Each rotor of a toy quadcopter needs a guard on its outer side. In mm from the rotor's axis; 0° points away from the craft's centre; z from the floor.
- Propeller: radius 75, tips at z=46 to 51, blades down to z=42 near the hub
- Pod below: flat top at z=21.2, out to radius 11.5; a cowl fills radius 8.5 within ±60°, and beyond that widens and runs 26 toward the craft's centre
- Pod holes: Ø1.66 at radius 10.2, ±51°
- Screw boss: Ø5.2 at radius 18, 0°, top z=21.2; a 1.7 x 12 screw, head Ø3.2, threads between z=16 and 10
- Walls meet the craft square to ±45°; it leans toward them as it flies
- Drifting against a wall presses the rim with 0.5 N; no blade may touch
- Carton: 105 from the axis toward ±45°, z up to 80
- No sharp ends; children handle it
- 400,000 a year, plus spares

The blades must stay free at 0.5 N, yet the guard hangs over the craft's edge and has to be light. It is one ABS moulding: a rim on three thin spokes.

The rim has a radius of 84 mm and covers 116°. Its side spokes stand at ±51°, close to where walls touch. At z=59.5 it lies above the blades, so it leads when the craft leans toward a wall. Its ends are 3.1 mm balls.

The spokes run level under the blades, then sweep up and pass the tips by 5.7 mm. They are oval, 2.2 wide and, over their lower half, 3.6 mm deep, with the depth in the plane in which the push bends them. With 0.5 N on one side spoke alone, I estimate about 3 mm of bend at the blades' height, to be tested. A hard bump will close the gap.

A 120° collar joins the spokes on the pod's flat top. Two 1.5 mm pegs locate it. The screw's head is sunk to z=23, which leaves 5 mm of thread below z=16.

CAD program (CadQuery, mm):

```python
"""Guard."""

import math
import cadquery as cq

POD_TOP = 21.2
LUG_X = 18
LUG_D = 5.2
CLEAR = 1.9
RIM_R, RIM_Z, RIM_W, RIM_H, RIM_ANGLE, RIM_KNOB = 84, 59.5, 1.9, 2.6, 58, 3.1
SPOKE_W, SPOKE_H, SPOKE_Z, SPOKE_ANGLES, SPOKE_RUN = 2.2, 3.6, 23.15, (-51, 0, 51), 47.6  # oval, and round at the rim
SPOKE_BENDS = [(55, 20), (24, 67)]  # radius, angle
SPOKE_TAPER, SPOKE_STATIONS = 0.5, [k / 20 for k in range(21)]  # shares of its length: where the taper begins, and its sections
COLLAR_R, COLLAR_W, COLLAR_H, COLLAR_ANGLE = 8.9, 2.6, 3.9, 60
PAD_TOP, GUARD_SCREW_Z, HEAD_ROOM = 25.2, 23, 3.4
GUARD_PEG_R, GUARD_PEG_D, GUARD_PEG_L = 10.2, 1.5, 2


def polar(radius, angle):
    return radius * math.cos(math.radians(angle)), radius * math.sin(math.radians(angle))


def spoke_path(start, end_z):
    """Centre line of a spoke, radius against height: level, two bends, then steeply up."""
    x, z, heading = SPOKE_RUN, SPOKE_Z, 0
    run = cq.Workplane("XZ").moveTo(start, SPOKE_Z).lineTo(x, z)
    for radius, angle in SPOKE_BENDS:
        dx, dz = polar(radius, heading - 90)
        cx, cz = x - dx, z - dz
        dx, dz = polar(radius, heading - 90 + angle / 2)
        middle = (cx + dx, cz + dz)
        heading += angle
        dx, dz = polar(radius, heading - 90)
        x, z = cx + dx, cz + dz
        run = run.threePointArc(middle, (x, z))
    run = run.lineTo(x + (end_z - z) / math.tan(math.radians(heading)), end_z)
    return run.wire().val()


path = spoke_path(COLLAR_R + 1, RIM_Z + 0.8)
sections = []
for along in SPOKE_STATIONS:
    taper = max(along - SPOKE_TAPER, 0) / (1 - SPOKE_TAPER)
    plane = cq.Plane(path.positionAt(along), (0, 1, 0), path.tangentAt(along))
    sections.append(
        cq.Workplane(plane)
        .ellipse(SPOKE_W / 2, (SPOKE_H + (SPOKE_W + 0.1 - SPOKE_H) * taper**2) / 2)
        .val()
    )
spoke = cq.Workplane(obj=cq.Solid.makeLoft(sections)).faces(">Z").edges().fillet(0.6)

rim = (
    cq.Workplane("XZ")
    .moveTo(RIM_R, RIM_Z)
    .ellipse(RIM_W / 2, RIM_H / 2)
    .revolve(2 * RIM_ANGLE, (0, 0, 0), (0, 1, 0))
    .rotate((0, 0, 0), (0, 0, 1), -RIM_ANGLE)
)
knobs = (
    cq.Workplane("XY", origin=(0, 0, RIM_Z))
    .pushPoints([polar(RIM_R + 0.3, side * RIM_ANGLE) for side in (-1, 1)])
    .sphere(RIM_KNOB / 2)
)
collar = (
    cq.Workplane("XZ")
    .moveTo(COLLAR_R + COLLAR_W / 2, POD_TOP + COLLAR_H / 2)
    .rect(COLLAR_W, COLLAR_H)
    .revolve(2 * COLLAR_ANGLE, (0, 0, 0), (0, 1, 0))
    .edges("%CIRCLE")
    .edges(">Z")
    .fillet(0.5)
    .rotate((0, 0, 0), (0, 0, 1), -COLLAR_ANGLE)
)
lug = cq.Workplane("XY", origin=(LUG_X, 0, POD_TOP)).circle(LUG_D / 2).extrude(PAD_TOP - POD_TOP)
pegs = (
    cq.Workplane("XY", origin=(0, 0, POD_TOP))
    .pushPoints([polar(GUARD_PEG_R, angle) for angle in SPOKE_ANGLES[::2]])
    .circle(GUARD_PEG_D / 2)
    .extrude(-GUARD_PEG_L)
)

guard = rim.union(knobs)
for angle in SPOKE_ANGLES:
    guard = guard.union(spoke.rotate((0, 0, 0), (0, 0, 1), angle))
guard = (
    guard.union(collar)
    .union(lug)
    .copyWorkplane(cq.Workplane("XY", origin=(LUG_X, 0, PAD_TOP)))
    .cboreHole(CLEAR, HEAD_ROOM, PAD_TOP - GUARD_SCREW_Z)
    .union(pegs)
    .edges("<Z")
    .chamfer(0.3)
)

result = guard
```
